A hollow aluminium gantry beam, 170 mm deep, needs its left end closed against metal dust, and the same part must carry the end of a bellows and a sheet cover. Datum is where the planes of the beam's front face and underside meet its end face. Along its foot the beam has flanges 15 mm high, which stand out 26 mm at front and back. The beam takes M6 threads in that face at 10 mm back and 20 and 145 mm up, and at 150 mm back and 154 mm up. The bellows' end frame lies on the beam side and is fixed 44 mm in front and 11 mm up, and 194 mm back and 141 mm up. The cover's roof has its underside 243 mm up and its side wall 28 mm beyond the beam's end. It is screwed down from above by three M5 screws, 17 mm beyond the end: 35 mm in front, 75 mm back and 185 mm back. Loads are the bellows' pull and 0.5 g. 300 a year.

One folded plate can do all three jobs. I use 3 mm S235, laser-cut and bent once to an angle.

The upright leg is 264 mm wide and 241 mm high. It lies flat on the beam's end and closes the hollow section. It is wider than the beam because the bellows' fixings lie outside it at front and back. Its lower edge stops 2 mm above the beam's underside, so it can't foul what the beam rests on. Three 6.6 mm holes take the M6 screws.

The top leg turns outward by 25 mm and forms a shelf under the cover's roof, 3 mm short of its side wall. Three holes for pressed-in M5 nuts, 110 mm apart, take the cover's screws from above. Two more in the upright leg hold the bellows. I press nuts in because 3 mm of plate gives an M5 screw fewer than four threads, and the cover comes off for service.

The part in build123d (millimetres):

```python
"""Left beam end. The brief's datum lies at x -1045, y 0, z 860; back is +y, up is +z, and beyond the beam's end is -x."""

import math
from collections import namedtuple
from itertools import pairwise
from build123d import *

X, Y, Z = Vector(1, 0, 0), Vector(0, 1, 0), Vector(0, 0, 1)
CUT = Mode.SUBTRACT
CLEARANCE = {3: 3.4, 4: 4.5, 5: 5.5, 6: 6.6, 8: 9, 10: 11}
CLINCH = {5: (6.4, 8.7, 2), 6: (8.7, 11, 4)}  # self-clinching nuts: hole, outside, height
Screws = namedtuple("Screws", "kind d length grip way points")


def grid(xs, ys, zs):
    return [(x, y, z) for x in xs for y in ys for z in zs]


def row(count, pitch, middle=0):
    return [middle + (k - (count - 1) / 2) * pitch for k in range(count)]


SKIN = 2
STOUT = 3
BEAM_HALF = 1045
BEAM_Z = (860, 1012)
TOP_RAIL_Y = 150
HOUSING_X = (930, 1075)
HOUSING_Z = (772, 1105)
X_BELLOWS_Y, X_BELLOWS_Z, X_SKIRT_Z = (-55, 205), (880, 1104), 1010
FRAME_T = 3
END_PLATE_SCREWS = Screws("Button", 6, 16, STOUT, X, [(BEAM_HALF + STOUT, y, z) for y, z in ((10, 880), (10, 1005), (TOP_RAIL_Y, 1014))])
HOUSING_SCREWS = Screws("Button", 5, 8, SKIN, Z, grid([1062], row(3, 110, 75), [HOUSING_Z[1]]))
X_BELLOWS_ANCHORS = Screws("Button", 5, 8, FRAME_T, -X, [(BEAM_HALF - FRAME_T, X_BELLOWS_Y[0] + 11, X_BELLOWS_Z[0] - 9), (BEAM_HALF - FRAME_T, X_BELLOWS_Y[1] - 11, X_SKIRT_Z - 9)])
WAYS = {"X": X, "Y": Y, "Z": Z}


def across(axis, at=0):
    """The sketch plane across an axis. Its coordinates are y, z for X; x, z for Y; x, y for Z."""
    return {"X": Plane.YZ.offset(at), "Y": Plane.XZ.offset(-at), "Z": Plane.XY.offset(at)}[axis]


def outline(points):
    """A face through the points; a third number rounds that corner."""
    corners, marks = [Vector(p[0], p[1]) for p in points], []
    for k, (p, at) in enumerate(zip(points, corners)):
        a, b = (corners[k - 1] - at).normalized(), (corners[(k + 1) % len(corners)] - at).normalized()
        r, half = p[2] if len(p) > 2 else 0, math.radians(a.get_angle(b)) / 2
        marks.append((at + a * (r / math.tan(half)), at + (a + b).normalized() * (r / math.sin(half) - r), at + b * (r / math.tan(half))) if r else (at,))
    arcs = [Edge.make_three_point_arc(*m) for m in marks if len(m) == 3]
    lines = [Edge.make_line(m[-1], n[0]) for m, n in pairwise([*marks, marks[0]]) if (m[-1] - n[0]).length > 1e-6]
    return Face(Wire(lines + arcs))


def prism(axis, points, span, mode=Mode.ADD):
    """An outline across an axis, extruded over a span."""
    return extrude(across(axis, min(span)) * outline(points), amount=abs(span[1] - span[0]), dir=WAYS[axis], mode=mode)


def rounds(d, points, way, length, mode=Mode.ADD):
    """Bosses or pins that start at the points."""
    return add([Solid.make_cylinder(d / 2, length, Plane(p, z_dir=way)) for p in points], mode=mode)


def holes(d, points, way, depth):
    return rounds(d, points, way, depth, CUT)


def fold(axis, line, span, t=SKIN, r=None):
    """Sheet that is bent about an axis. The line is one of its faces, with the metal on the left; a third number is an inside radius."""
    face = [Vector(p[0], p[1]) for p in line]
    left = [(b - a).normalized().rotate(Axis.Z, 90) for a, b in pairwise(face)]
    front, back = [], []
    for p, at, m, n in zip(line, face, [left[0], *left], [*left, left[-1]]):
        inside, turn, far = p[2] if len(p) > 2 else r or t, m.cross(n).Z, at + (m + n) * (t / (1 + m.dot(n)))
        bent = abs(turn) > 1e-6
        front.append((at.X, at.Y, bent * (inside + t * (turn > 0))))
        back.append((far.X, far.Y, bent * (inside + t * (turn < 0))))
    return prism(axis, front + back[::-1], span)


def below(screws, depth):
    return [Vector(p) - screws.way * depth for p in screws.points]


def clear(*patterns):
    """Clearance holes, countersunk for flat heads."""
    for s in patterns:
        holes(CLEARANCE[s.d], s.points, -s.way, s.grip)
        if s.kind == "Flat":
            add([Solid.make_cone(1.12 * s.d, s.d / 2, 0.62 * s.d, Plane(p, z_dir=-s.way)) for p in s.points], mode=CUT)


def nut_holes(*patterns, through=SKIN):
    """Holes for self-clinching nuts, in a wall that is too thin to tap."""
    for s in patterns:
        holes(CLINCH[s.d][0], below(s, s.grip), -s.way, through)


BEND = 2 * SKIN  # the outside radius of the bends in the cover's 2 mm sheet


def make_right_beam_end():
    """Closes the beam, and carries the bellows' end and the housing."""
    top = HOUSING_Z[1] - SKIN
    with BuildPart() as part:
        fold("Y", [(HOUSING_X[1] - BEND - 1, top), (BEAM_HALF, top), (BEAM_HALF, BEAM_Z[0] + 2)], (X_BELLOWS_Y[0] - 2, X_BELLOWS_Y[1] + 2), STOUT)
        clear(END_PLATE_SCREWS)
        nut_holes(HOUSING_SCREWS, X_BELLOWS_ANCHORS, through=STOUT)
    return part.part


right = make_right_beam_end()

with BuildPart() as part:
    add(right)
    mirror(about=Plane.YZ, mode=Mode.REPLACE)

result = part.part
```
